A depth camera looks out of the front of a robot, 28° downward. Please design what holds it.

The camera weighs 75 g and is 86 mm wide. It has two M3 threads in its underside, 36 mm apart and 12 mm ahead of its back. Behind it is a flat vertical seat on the robot's shell. Two 4.8 mm tapping screws come forward through this seat, 60 mm apart, and go on into a plastic hood that covers the camera; the hood leaves 2 mm at the seat for your part.

Take the point midway between those two screws as datum. The camera's threads lie 42.5 mm ahead of it and 54 mm below, at the camera's underside. The 4 mm camera lead leaves at the back, and enters the shell through a hole 55 mm below the datum. Indoor use, with some vibration. Yearly need: 2,000.

The load is tiny; what counts is that the camera keeps its angle. A strip of S235, 2 mm thick and 76 mm wide, does this with a single bend. It fills the 2 mm left between seat and hood, so two of the hood's own screws clamp it and no others are needed at the seat.

The upright leg is 40 mm high and has 5.3 mm holes for those screws. From its foot a shelf about 55 mm long runs forward and down at 28°, so the camera lies flat on it and the bend alone sets the view. Two 3.4 mm holes take the M3 screws from below.

An 11 mm hole in the shelf, behind the camera, takes a grommet. The lead drops through it toward the hole in the shell, and doesn't rub on a cut edge. Laser, one stroke of the press brake and powder coat suit the volume.

The part in CadQuery (millimetres):

```python
"""Camera bracket. X points forward, Y to the left and Z up; the brief's datum, on the seat's face, is at (330, 0, 835). The pod is the hood."""

import math
import cadquery as cq

POD_FACE = (388, 776)
POD_TILT = 28
POD_SEAT_X = 330
CAMERA_GROMMET = -44  # behind the pod's face
POD_SCREWS = [(-30, 835), (30, 835), (-33, 763), (33, 763)]
BEND_R = 1.25  # inside radius of every bend, in thicknesses
T = 2  # sheet thickness


def sin(a):
    return math.sin(math.radians(a))


def cos(a):
    return math.cos(math.radians(a))


def tan(a):
    return math.tan(math.radians(a))


POD = cq.Plane((POD_FACE[0], 0, POD_FACE[1]), (0, 1, 0), (cos(POD_TILT), 0, -sin(POD_TILT)))

# Middle line of the sheet: down the seat, then along the tilted shelf to the tip
x, tip = POD_SEAT_X + T / 2, POD.toWorldCoords((0, -4, -7))
bend_z = tip.z + (tip.x - x) * tan(POD_TILT)

# Corners of the bend, and half the thickness across the shelf
rise = T / 2 * (1 / cos(POD_TILT) - tan(POD_TILT))
inside = (x + T / 2, bend_z + rise)
outside = (x - T / 2, bend_z - rise)
du, dv = T / 2 * sin(POD_TILT), T / 2 * cos(POD_TILT)

bracket = (
    cq.Workplane("XZ")
    .polyline([
        (x - T / 2, 842),
        outside,
        (tip.x - du, tip.z - dv),
        (tip.x + du, tip.z + dv),
        inside,
        (x + T / 2, 842),
    ])
    .close()
    .extrude(38, both=True)
)
bracket = bracket.edges(cq.selectors.NearestToPointSelector((inside[0], 0, inside[1]))).fillet(T * BEND_R)
bracket = bracket.edges(cq.selectors.NearestToPointSelector((outside[0], 0, outside[1]))).fillet(T * (BEND_R + 1))

# Screws to the pod's seat
seat_holes = (
    cq.Workplane("YZ", origin=(x - 2, 0, 0))
    .pushPoints(POD_SCREWS[:2])
    .circle(5.3 / 2)
    .extrude(4)
)

# Camera screws and grommet, square to the shelf
shelf = cq.Plane(POD.toWorldCoords((0, -6, 0)), (0, -1, 0), POD.yDir)
camera_screws = cq.Workplane(shelf).pushPoints([(-18, -16), (18, -16)]).circle(3.4 / 2).extrude(4)
grommet = cq.Workplane(shelf).center(0, CAMERA_GROMMET).circle(11 / 2).extrude(4)

result = bracket.cut(seat_holes).cut(camera_screws).cut(grommet)
```
